- Lower end of a drone's plug-in battery. It latches the pack, releases with one hand, and holds the charging pins. 30 a year.
- Datum: centre of the holder's lower end, z up.
- Holder: 47 square outside with corners of radius 2.5, 1.6 wall. Left and right sides have a window 13 wide whose lower edge is at z 16.
- Pack: 43 square, underside at z 4.5, 310 g; it stays with the cap.
- Four sprung pins, 3 across and 7 long, stand under the pack: two at radius 6 (left, right), two at radius 18 (front, rear).
- Dock: flat floor to radius 31, with 1 mm contact rings out to radius 23. The wall widens from radius 33.5 at the floor to 44 at 12 mm up. Pins must stay 1 mm out when docked.
- The whole drone, up to 15 N, may rest on the cap.

Latches, posts and feet in one piece suit sintered PA12, which also flexes repeatedly without cracking.

The tray is 50.4 square with 1.4 mm walls and a 2 mm floor, and slides over the holder with 0.3 mm of play a side. Each latch is 10 wide and hangs on a band 30 long and 4 high, freed by a window below it. Pressing the ears, 58 apart, twists the bands and swings the barbs out. The barbs reach 0.8 mm into the holder's windows and rest on their lower edges.

Eight posts 5.6 across are bonded to the pack and hold it 5 mm above the floor; four of them guide the pins in 3.3 mm holes. Four feet under the cap are 2 mm high: 1 for the ring and 1 for the pin. They stand at the corners of a 40 mm square, outside the rings and on the flat floor. Flutes on the front and rear edges give grip.

CAD program (CadQuery, mm):

```python
"""Battery cap. Bonded to its pack. Squeezing the two ears rocks the latches open; in the dock it stands on its four feet. The origin lies 60 above the brief's datum, so the holder's lower end is at z -60 here."""

from math import cos, radians, sin, tan
import cadquery as cq

SIDES = (1, -1)
QUARTERS = (0, 90, 180, 270)
SEAT_PLAY = 0.3
HOLDER_W = 47
CAP_Z, CAP_FLOOR, CAP_TOP, CAP_WALL, CAP_PLAY, CAP_EARS = -62.5, 2, -53, 1.4, 0.3, 58
LATCH_W, LATCH_Z, LATCH_TOP, LATCH_BARB = 10, -44, -40.5, 0.8
BAND_Z, BAND_H, BAND_LENGTH = -52, 4, 30  # the strip of the cap's side on which a latch rocks, 8 above the peak of its ear
CAP_FLUTES, CAP_FLUTE_PITCH = 7, 5.5
CAP_FOOT_D, CAP_FOOT_PITCH, CAP_POST_D, CAP_POST_PITCH = 3.6, 40, 5.6, 34
PIN_D, PIN_LENGTH, PIN_OUT, PIN_RADII = 3, 7, 1, (6, 18)  # charging pins, pushed in by 1.5 of their stroke of 2.5
PACK_Z = CAP_Z + PIN_LENGTH
RING_T = 1


def polar(radius, angle):
    return radius * cos(radians(angle)), radius * sin(radians(angle))


PIN_SPOTS = [polar(PIN_RADII[k % 2], a) for k, a in enumerate(QUARTERS)]

inner = HOLDER_W / 2 + CAP_PLAY
outer, floor, ear = inner + CAP_WALL, CAP_Z + CAP_FLOOR, CAP_EARS / 2
barb = HOLDER_W / 2 - LATCH_BARB

cap = (
    cq.Workplane("XY", origin=(0, 0, CAP_Z))
    .rect(2 * outer, 2 * outer)
    .extrude(CAP_TOP - CAP_Z)
    .edges("|Z")
    .fillet(4)
    .faces("<Z")
    .chamfer(1)
)

# the sides rise to their bands
rise = BAND_Z + BAND_H - CAP_TOP
foot = BAND_LENGTH / 2 + 6
crest = foot - rise / tan(radians(65))
bands = (
    cq.Workplane("YZ")
    .polyline([(-foot, CAP_TOP), (foot, CAP_TOP), (crest, CAP_TOP + rise), (-crest, CAP_TOP + rise)])
    .close()
    .extrude(outer, both=True)
)
cavity = (
    cq.Workplane("XY", origin=(0, 0, floor))
    .rect(2 * inner, 2 * inner)
    .extrude(LATCH_TOP - floor)
    .edges("|Z")
    .fillet(2.6)
)
cap = cap.union(bands).cut(cavity)

# windows that free the bands
windows = (
    cq.Workplane("XY", origin=(0, 0, CAP_Z))
    .pushPoints([(i * (inner + CAP_WALL), 0) for i in SIDES])
    .rect(2 * CAP_WALL, BAND_LENGTH)
    .extrude(BAND_Z - CAP_Z)
)
cap = cap.cut(windows)

# latches: the ear below the band, the barb above it
latch = (
    cq.Workplane("XZ")
    .polyline([
        (inner, BAND_Z),
        (ear - 2.4, BAND_Z - 5),
        (ear - 2.4, CAP_Z + 0.5),
        (ear - 0.6, CAP_Z + 0.5),
        (ear, CAP_Z + 1.5),
        (ear, CAP_Z + 4),
        (outer + 1.4, BAND_Z),
        (outer + 0.6, BAND_Z + BAND_H),
        (outer, LATCH_TOP),
        (inner, LATCH_TOP),
        (barb, LATCH_Z + 1),
        (barb, LATCH_Z + 0.05),
        (inner, LATCH_Z + 0.05),
    ])
    .close()
    .extrude(LATCH_W / 2, both=True)
)
cap = cap.union(latch).union(latch.mirror("YZ"))

# flutes along the front and rear edges
for j in SIDES:
    flutes = (
        cq.Workplane("XZ", origin=(0, j * outer, CAP_Z))
        .rarray(CAP_FLUTE_PITCH, 1, CAP_FLUTES, 1)
        .circle(1.1)
        .extrude(2.5, both=True)
    )
    cap = cap.cut(flutes)

posts = (
    cq.Workplane("XY", origin=(0, 0, floor))
    .pushPoints(PIN_SPOTS)
    .circle(CAP_POST_D / 2)
    .extrude(PACK_Z - floor)
    .rarray(CAP_POST_PITCH, CAP_POST_PITCH, 2, 2)
    .circle(CAP_POST_D / 2)
    .extrude(PACK_Z - floor)
)
feet = (
    cq.Workplane("XY", origin=(0, 0, CAP_Z))
    .rarray(CAP_FOOT_PITCH, CAP_FOOT_PITCH, 2, 2)
    .circle(CAP_FOOT_D / 2)
    .extrude(-(PIN_OUT + RING_T))
)
pin_holes = (
    cq.Workplane("XY", origin=(0, 0, CAP_Z))
    .pushPoints(PIN_SPOTS)
    .circle((PIN_D + SEAT_PLAY) / 2)
    .extrude(PIN_LENGTH)
)
cap = cap.union(posts).union(feet).cut(pin_holes)

result = cap
```
